- Front cover of a robot's right shank. Datum: the knee axis, on the shank's middle plane; "below" is along the shank.
- Shank frame: 42 mm wide. M3 threads in its inner face, 14 mm ahead, 92 and 296 mm below.
- Two ankle drives, 78 mm across, lie crosswise 148 and 233 mm below. The upper one reaches 42 mm outward, the lower one 42 mm inward.
- The calf cover meets it in a plane 6 mm ahead of the datum.
- A knee guard is bonded on the front. It has two 8 mm pegs on the middle plane, 66 and 94 mm below.
- The ankle axis is 370 mm below; the shank leans up to 52° forward over the instep.
- Knocks from bags and chairs are likely.
- 100 a year.

Sintered PA12 suits 100 curved shells a year, and it is tough enough for knocks. The wall is 2.5 mm; the outside is sanded and painted.

The shell runs from about 42 to 336 mm below the knee. It is widest, 104 mm, 130 mm down, and slims toward the ankle while still clearing the drives. Its lower front edge is cut on a slope, to give the instep room when the shank leans forward. At the full 52° that edge passes the shoe by about 2 mm. A slope 2 mm lower would leave only about 0.4 mm, which sintering errors, screw play and paint can use up, so the two might rub.

Two posts meet the frame's inner face. Their M3 screws sit in deep wells and face the other leg, out of visitors' sight.

The guard's upper peg goes into a round 8.5 mm hole. The lower one has a slot 1 mm longer, because the spacing of sintered features varies and two round holes could jam. Their diameters vary too, by about 0.2 mm each, so with the 0.1 mm of play of an 8.1 mm hole the pegs might not go in. The hole and the slot's width of 8.5 mm leave 0.1 mm even at worst. The pegs only place the guard; the glue holds it. A shallow groove runs round the shell 121 mm below the knee.

The model, in CadQuery:

```python
"""Right shin shell."""

import math
import cadquery as cq

WALL = 2.5
SEAM = 0.4
WELL_D = 6.2
POST_D = 10
CLEAR_D = 3.4  # M3, ISO 273
RECESS = 0.8
SHANK_ROWS = ((-336, -33, 33, -36, 30, 3.5), (-312, -33, 33, -36, 34, 3.3), (-280, -38, 36, -42, 36, 3.1), (-233, -46, 42, -50, 50, 3),
              (-180, -48, 48, -53, 55, 2.9), (-130, -52, 52, -56, 64, 3), (-80, -51, 51, -56, 64, 3.1), (-55, -48, 48, -54, 58, 3.1),
              (-42, -42, 42, -50, 48, 3.1))
SHIN_SEAM = -121
GUARD_PEGS, GUARD_HOLE, GUARD_FLOAT = ((0, -66), (0, -94)), 8.5, 0.5  # the lower peg floats up or down in a slot
SHANK_SEATS = [(-14, -92), (-14, -296)]
SEAT_X = -21
FAR = 600


def polar(radius, degrees):
    return radius * math.cos(math.radians(degrees)), radius * math.sin(math.radians(degrees))


def distances(steps):
    """The distance run at the start and after each step."""
    run = [0]
    for step in steps:
        run.append(run[-1] + step)
    return run


def step_at(run, s):
    """The index of the step that holds the distance s."""
    return min(sum(r <= s for r in run), len(run) - 1) - 1


def oval(z, x0, x1, y0, y1, n):
    """A superellipse at height z, in four splines that meet on its diagonals."""
    unit = [[math.copysign(abs(v) ** (2 / n), v) for v in polar(1, 45 + k)] for k in range(361)]
    run = distances(map(math.dist, unit, unit[1:]))
    spots = [(step_at(run, s := run[-1] * k / 24), s) for k in range(24)]
    points = [[a + (b - a) * (s - run[i]) / (run[i + 1] - run[i]) for a, b in zip(unit[i], unit[i + 1])] for i, s in spots]
    points = [cq.Vector((x0 + x1 + u * (x1 - x0)) / 2, (y0 + y1 + v * (y1 - y0)) / 2, z) for u, v in points] * 2

    def way(k):
        return (points[k + 1] - points[k - 1]) * (2 / 3) - (points[k + 2] - points[k - 2]) * (1 / 12)

    return cq.Wire.assembleEdges([
        cq.Edge.makeSpline(points[k:k + 7], tangents=[way(k) * (1 / pace), way(k + 6) * (1 / pace)],
                           parameters=[float(pace * i) for i in range(7)], scale=False)
        for k, pace in ((0, 1), (6, 2), (12, 1), (18, 2))])


def even(rows, trim=(0, 0)):
    """Rows at even steps, on curves that pass through the given ones and never overshoot them; trim shortens the two ends."""
    steps = [math.hypot(b[0] - a[0], max(abs(v - u) for u, v in zip(a[1:], b[1:]))) for a, b in zip(rows, rows[1:])]
    rates = [[(v - u) / h for u, v in zip(a, b)] for a, b, h in zip(rows, rows[1:], steps)]
    slopes = [rates[0], *([2 * p * q / (p + q) if p * q > 0 else 0 for p, q in zip(a, b)] for a, b in zip(rates, rates[1:])), rates[-1]]
    run = distances(steps)

    def row_at(s):
        k = step_at(run, s)
        t, h = (s - run[k]) / steps[k], steps[k]
        return [(1 + 2 * t) * (1 - t) ** 2 * a + t * (1 - t) ** 2 * h * p + t * t * (3 - 2 * t) * b + t * t * (t - 1) * h * q
                for a, b, p, q in zip(rows[k], rows[k + 1], slopes[k], slopes[k + 1])]

    kept = [s for k in range(1001) if rows[0][0] + trim[0] - 1e-6 < row_at(s := run[-1] * k / 1000)[0] < rows[-1][0] - trim[1] + 1e-6]
    count = min(max(round(run[-1] / 18), 14), 26)
    return [row_at(kept[0] + (kept[-1] - kept[0]) * i / (count - 1)) for i in range(count)]


def body(rows, wall=0, shut=""):
    """A smooth solid along Z through rows. With wall: the room inside, which runs out of the ends unless "top" or "bottom" is shut."""
    laid = even(rows, [1.2 * wall * (end in shut) for end in ("bottom", "top")])
    inward = (1, -1, 1, -1, 0)
    wires = []
    for k, (z, *sizes) in enumerate(laid):
        a, b = laid[max(k - 1, 0)], laid[min(k + 1, len(laid) - 1)]
        z += wall / 5 * ((k == len(laid) - 1 and "top" not in shut) - (k == 0 and "bottom" not in shut))
        wires.append(oval(z, *(v + w * wall * math.hypot(1, (q - p) / (b[0] - a[0])) for v, w, p, q in zip(sizes, inward, a[1:], b[1:]))))
    return cq.Workplane(obj=cq.Solid.makeLoft(wires))


def seat_rods(d, start, end):
    """Cylinders on the screw seats, from start to end outward from the frame's face."""
    return (cq.Workplane("YZ", origin=(SEAT_X - start, 0, 0))
            .pushPoints(SHANK_SEATS).circle(d / 2).extrude(start - end))


# the front half of the hollow shank
shell = body(SHANK_ROWS).cut(body(SHANK_ROWS, WALL, "top"))
front = cq.Workplane("XZ", origin=(0, -6 - SEAM / 2, 0)).rect(2 * FAR, 2 * FAR).extrude(FAR)
shell = shell.intersect(front)

# opening in the top
shell = shell.cut(cq.Workplane("XY").box(28, 42, 50, centered=False).translate((-14, -42, -50)))

# clears the instep
instep = cq.Workplane("YZ").polyline([(-60, -318), (-8.6, -337), (-60, -337)]).close().extrude(FAR, both=True)
shell = shell.cut(instep)

# holes for the guard's pegs
upper, lower = GUARD_PEGS
shell = shell.cut(cq.Workplane("XZ").center(*upper).circle(GUARD_HOLE / 2).extrude(FAR))
shell = shell.cut(cq.Workplane("XZ").center(*lower).slot2D(GUARD_HOLE + 2 * GUARD_FLOAT, GUARD_HOLE, 90).extrude(FAR))

# seam line
seam_line = cq.Workplane("XY", origin=(0, 0, SHIN_SEAM)).box(200, 200, 1.2).cut(body(SHANK_ROWS, RECESS))
shell = shell.cut(seam_line)

# posts from the frame's faces out to the skin, each with a well for an M3 screw
shell = shell.union(seat_rods(POST_D, 0, 70).intersect(body(SHANK_ROWS, WALL / 2)))
shell = shell.cut(seat_rods(WELL_D, WALL, 80))
shell = shell.cut(seat_rods(CLEAR_D, -1, WALL + 1))

result = shell.mirror("YZ")
```
